A cable and an air hose hang in a free loop from a robot's wrist to its turning gripper. This piece holds the upper end of the loop upright, so that it does not lie on the wrist.
- It stands on the flat top of a motor cover and shares one of the cover's M4 screws, 54.5 mm from the cover's centre.
- It carries a P-clip for a 15 mm bundle. The clip's M4 screw lies level, 52 mm above the cover, and its seat is 10 mm to one side of the cover screw.
- A brake cap fills the cover out to 31.5 mm from the centre.
- The bundle tugs with up to 20 N in any direction as the robot swings.
- 200 a year, in a dusty hall.

An angle bracket from 3 mm sheet is enough. The upright is 60 mm high and the foot 20 mm long, both 14 mm wide. The tug of 20 N at 52 mm bends the upright with 1.04 N m, and 14 × 3² / 6 = 21 mm³ makes that 50 MPa, low for S235 even with many swings.

The foot's hole is 13 mm from the upright's outer face. That leaves 10 mm inside for the clip's seat, and room for the screw's head beside the 3 mm bend. The narrow foot keeps clear of the brake cap.

Both holes are 4.5 mm, for M4. The upper one is plain, so the clip's screw takes a nut behind. The blank is laser-cut, bent once and drilled.

The model, in build123d:

```python
"""Loop post."""

import math
from types import SimpleNamespace as Sizes
from build123d import *

def polar(radius, angle, about=(0, 0)):
    return about[0] + radius * math.cos(math.radians(angle)), about[1] + radius * math.sin(math.radians(angle))


def tan(angle):
    return math.tan(math.radians(angle))


CLEAR = {3: 3.4, 4: 4.5, 5: 5.5, 6: 6.6, 8: 9, 10: 11, 12: 13.5, 20: 22}
LOOP_POST_H, LOOP_POST_T, LOOP_POST_SCREW, LOOP_CLIP_Z = 60, 3, 13, 52
HIGH = (Align.CENTER, Align.CENTER, Align.MAX)
X, Y, Z = Vector(1, 0, 0), Vector(0, 1, 0), Vector(0, 0, 1)


def frame(origin, z=Z, x=None):
    """A place whose z axis points out of a face."""
    z = Vector(z)
    return Location(Plane(origin, x_dir=x if x is not None else Y if abs(z.X) > 0.9 else X, z_dir=z))


def drill(places, d, depth):
    with Locations(*places):
        Cylinder(d / 2, depth, align=HIGH, mode=Mode.SUBTRACT)


def fold(thickness, radius, sides, angles, base=0, start=None):
    """A bent section from its outside lengths and bend angles; side number `base` lies along x from `start` (centred if left out)."""
    cuts = [0, *((radius + thickness) * tan(a / 2) for a in angles), 0]
    flats = [side - cuts[k] - cuts[k + 1] for k, side in enumerate(sides)]
    return Sizes(t=thickness, r=radius, flats=flats, angles=angles, base=base, start=(-sides[base] / 2 if start is None else start) + cuts[base])


def fold_flats(section):
    """Where each flat's outside begins, and its direction."""
    point, heading, outer = (section.start, 0), 0, section.r + section.t
    for k in reversed(range(section.base)):
        centre = polar(outer, heading + 90, point)
        heading -= section.angles[k]
        point = polar(-section.flats[k], heading, polar(outer, heading - 90, centre))
    starts = [(point, heading)]
    for flat, angle in zip(section.flats, section.angles):
        centre = polar(outer, heading + 90, polar(flat, heading, point))
        heading += angle
        point = polar(outer, heading - 90, centre)
        starts.append((point, heading))
    return starts


def folded(section, plane=Plane.XZ):
    """The face of a bent section."""
    starts = fold_flats(section)
    with BuildSketch(plane) as sketch:
        with BuildLine():
            for k, (point, heading) in enumerate(starts):
                end = polar(section.flats[k], heading, point)
                for depth in (0, section.t):
                    Line(polar(depth, heading + 90, point), polar(depth, heading + 90, end))
                    if k < len(section.angles):
                        CenterArc(polar(section.r + section.t, heading + 90, end), section.r + section.t - depth, heading - 90, section.angles[k])
            Line(starts[0][0], polar(section.t, starts[0][1] + 90, starts[0][0]))
            Line(end, polar(section.t, heading + 90, end))
        make_face()
    return sketch.sketch


LOOP_POST_FOLD = fold(LOOP_POST_T, 3, [LOOP_POST_H, LOOP_POST_SCREW + 7], [90], base=1, start=-LOOP_POST_SCREW)
LOOP_CLIP = frame((LOOP_POST_T - LOOP_POST_SCREW, 0, LOOP_CLIP_Z), X)

with BuildPart() as post:
    extrude(folded(LOOP_POST_FOLD), 7, both=True)
    drill([Pos(0, 0, LOOP_POST_T)], CLEAR[4], LOOP_POST_T)
    drill([LOOP_CLIP], CLEAR[4], LOOP_POST_T)

result = post.part
```
